Inside a panning camera base, a battery and a circuit board are stacked over a chassis plate. This part carries both and turns the slip ring. Datum: pan axis at the plate's top; y to the rear.

- Battery: 61.5 x 50 x 8 mm, 49 g, centred at (-12.2, 12), on 0.5 mm tape.
- Board: underside at 12.6, holes of 2.4 mm at (-37, -16.1), (16.5, -16.1), (-27, 40.5) and (18, 40.5).
- Chassis: screw bosses at (-8.5, -20.5) and (7.5, 42), tops at 1.4; 1.35 mm pegs, 2 high, under the second and third board holes; a 4.6 mm boss at (-43.4, 16) up to 2.4. Other parts under the tray reach 1.3. Taller ones stand beside it: near y = 0 a tilting arm at x = -45.2 and a clutch at x = 20.5, an 11.6 mm worm at (27, 29), a 5.6 mm post at (25, 39.5), and a second board from y = 46.
- Slip ring: sunk in a post with a 12.5 mm bore. Its 5 mm rotor, with a flat 2 mm off the axis, spans -4.1 to -1.1. Six 0.6 mm wires, with a plug fitted, leave it upward and go to the rear.

20,000 a year.

Walls, posts and a hub on one floor make an ABS moulding, drawn straight up and down.

The floor is 1.4 mm thick and starts at 1.4, on the screw bosses and just over everything below. Low walls, mostly 6 mm high, leave 0.5 mm round the battery on each side. With its tape the battery ends at 11.3, 1.3 under the board.

Four posts rise to 12.6 for the board and also reach down to the chassis, so the board's screws press on a solid column. Their through holes take the screws above and, in two posts, the chassis's pegs below.

A hub hangs into the post's bore. A flat inside it turns the rotor. The hub is slit, and a 4 mm slot runs on through the floor, so the wires are laid in with their plug on and pass under the battery. A notch clears the tall boss. Roots are rounded by 0.7 mm, half the floor's thickness.

The model, in FreeCAD:

```python
"""Cell tray. The chassis plate's top, the brief's datum, lies at z = 29.6 here."""

import math
import FreeCAD as App
import Part
from FreeCAD import Vector

DRAFT = 0.75
PILOT, CLEAR, BOSS = 1.7, 2.5, 5.2  # for ST2.2 thread-forming screws
RING_SEAT_Z = 13.5
SLIP_RING_L, ROTOR_D, ROTOR_L, ROTOR_FLAT = 12, 5, 3, 2
PULLEY_AT = (43.4, 16)
CHASSIS_Z = (27.6, 29.6)
CELL, CELL_AT = (61.5, 50, 8), (-12.2, 12)
TRAY_Z = (31, 32.4)
TRAY_BLEND = 0.7
MAIN_BOARD_Z = 42.2
TRAY_POSTS, TRAY_SCREWS = [(-37, -16.1), (16.5, -16.1), (-27, 40.5), (18, 40.5)], [(-8.5, -20.5), (7.5, 42)]


def tan(degrees):
    return math.tan(math.radians(degrees))


def outline(points, z):
    points = [Vector(x, y, z) for x, y in points]
    return Part.makePolygon(points + points[:1])


def post(a, b, d, draft=DRAFT):
    """A round boss or cored hole, d across at a, with draft toward b."""
    way = Vector(*b) - Vector(*a)
    return Part.makeCone(d / 2, d / 2 - way.Length * tan(draft), way.Length, Vector(*a), way)


def slab(xs, ys, zs, draft=DRAFT):
    """A block that has its full size at zs[0], with draft toward zs[1]."""
    ends = []
    for z in zs:
        less = abs(z - zs[0]) * tan(draft)
        xa, xb = xs[0] + less, xs[1] - less
        ya, yb = ys[0] + less, ys[1] - less
        ends.append(outline([(xa, ya), (xb, ya), (xb, yb), (xa, yb)], z))
    if draft:
        return Part.makeLoft(ends, True, True)
    return Part.Face(ends[0]).extrude(Vector(0, 0, zs[1] - zs[0]))


def span(middle, size):
    return middle - size / 2, middle + size / 2


def pin(a, b, d, lead=0.3):
    """The steel of a hole from a to b, with a lead-in at a."""
    way = Vector(*b) - Vector(*a)
    steel = Part.makeCylinder(d / 2, way.Length, Vector(*a), way)
    if lead:
        steel = steel.fuse(Part.makeCone(d / 2 + lead, d / 2, lead, Vector(*a), way))
    return steel


def slot(x, y, length, d, zs):
    """An upright slot, length between its centres and d wide."""
    r, ya, yb, z = d / 2, y - length / 2, y + length / 2, zs[0]
    edges = [
        Part.LineSegment(Vector(x + r, ya, z), Vector(x + r, yb, z)).toShape(),
        Part.Arc(Vector(x + r, yb, z), Vector(x, yb + r, z), Vector(x - r, yb, z)).toShape(),
        Part.LineSegment(Vector(x - r, yb, z), Vector(x - r, ya, z)).toShape(),
        Part.Arc(Vector(x - r, ya, z), Vector(x, ya - r, z), Vector(x + r, ya, z)).toShape(),
    ]
    return Part.Face(Part.Wire(edges)).extrude(Vector(0, 0, zs[1] - zs[0]))


def window(x, y, length, width, r, zs):
    """A block with rounded upright edges, centred on (x, y)."""
    height = zs[1] - zs[0]
    block = Part.makeBox(length, width, height, Vector(x - length / 2, y - width / 2, zs[0]))
    return block.makeFillet(r, [e for e in block.Edges if e.BoundBox.ZLength > height / 2])


RIBBON_ANGLE = 105

(z0, z1), mid = TRAY_Z, sum(TRAY_Z) / 2
(x0, x1), (y0, y1) = span(CELL_AT[0], CELL[0] + 1), span(CELL_AT[1], CELL[1] + 1)
rotor = RING_SEAT_Z + SLIP_RING_L

floor = Part.Face(outline([(x0 - 1.1, y0 - 1.4), (x1 + 1.1, y0 - 1.4), (x1 + 1.1, y1 + 1.4), (x0 + 7, y1 + 1.4), (x0 - 1.1, y1 - 7)], z0))
floor = floor.extrude(Vector(0, 0, z1 - z0))
floor = floor.multiFuse([slot(x, y + math.copysign(4, -y), 8, BOSS + 1.8, TRAY_Z) for x, y in TRAY_POSTS + TRAY_SCREWS]).removeSplitter()
windows = [window(x, y, 13, 12, 2, TRAY_Z) for x, y in [(-27, 3), (-27, 23), (8, 22)]]
windows.append(window(-PULLEY_AT[0] - 1, PULLEY_AT[1], 7.4, 5.4, 2, TRAY_Z))
floor = floor.cut(windows).removeSplitter()

# the same floor with its posts and hub, whose roots are rounded as the walls' are
posts = [post((0, 0, mid), (0, 0, rotor + 0.4), 8.2)]
posts += [post((*p, mid), (*p, z), BOSS) for p in TRAY_POSTS for z in (MAIN_BOARD_Z, CHASSIS_Z[1])]
posts = floor.multiFuse(posts).removeSplitter()
posts = posts.makeFillet(TRAY_BLEND, [e for e in posts.Edges if len(e.Vertexes) == 1 and abs(e.CenterOfMass.z - mid) < z1 - z0])

high = z1 + 6
tray = floor.multiFuse([
    slab((-33, 12.5), (y0 - 1.3, y0), (mid, high)),
    slab((-30, -18), (y1, y1 + 1.3), (mid, high)),
    slab((-7, 3), (y1, y1 + 1.3), (mid, high)),
    slab((x0 - 1, x0), (-8, 12), (mid, high)),
    slab((x1, x1 + 1), (-8, 32), (mid, high + 1.5)),
]).removeSplitter()


def at_wall(p):
    return abs(p.z - z1) < 0.01 and min(abs(p.x - x0), abs(p.x - x1), abs(p.y - y0), abs(p.y - y1)) < 0.02


tray = tray.makeFillet(TRAY_BLEND, [e for e in tray.Edges if e.Length > 5 and all(at_wall(v.Point) for v in e.Vertexes)])
tray = tray.fuse(posts).removeSplitter()

holes = [
    pin((0, 0, rotor + 0.4), (0, 0, z1), ROTOR_D + 0.2),
    post((0, 0, z1), (0, 0, rotor + ROTOR_L), ROTOR_D + 0.5),
]
holes += [post((*p, MAIN_BOARD_Z), (*p, CHASSIS_Z[1]), PILOT + 0.05, 0.55) for p in TRAY_POSTS]
holes += [pin((*p, z0), (*p, z1), CLEAR, 0) for p in TRAY_SCREWS]
ribbon = [
    slab((0, 35), span(0, 4), (rotor + ROTOR_L, z1 + 1), -1),  # channel for the slip ring's wires
    slab((0, 6), span(0, 2.2), (rotor, z0), -1),  # the hub is slit, so that they are laid in with their plug on
    slab((34, 46), span(0, 4.3), (z0 - 1, z1 + 1), 0),
]
holes += [s.rotated(Vector(0, 0, 0), Vector(0, 0, 1), RIBBON_ANGLE) for s in ribbon]
tray = tray.cut(holes).removeSplitter()

key = slab(span(0, 4), (-3.2, -ROTOR_FLAT - 0.1), (rotor + 0.8, rotor + ROTOR_L - 0.4), 0)  # drives the slip ring by its flat
result = tray.fuse(key).removeSplitter()
Part.show(result)
```
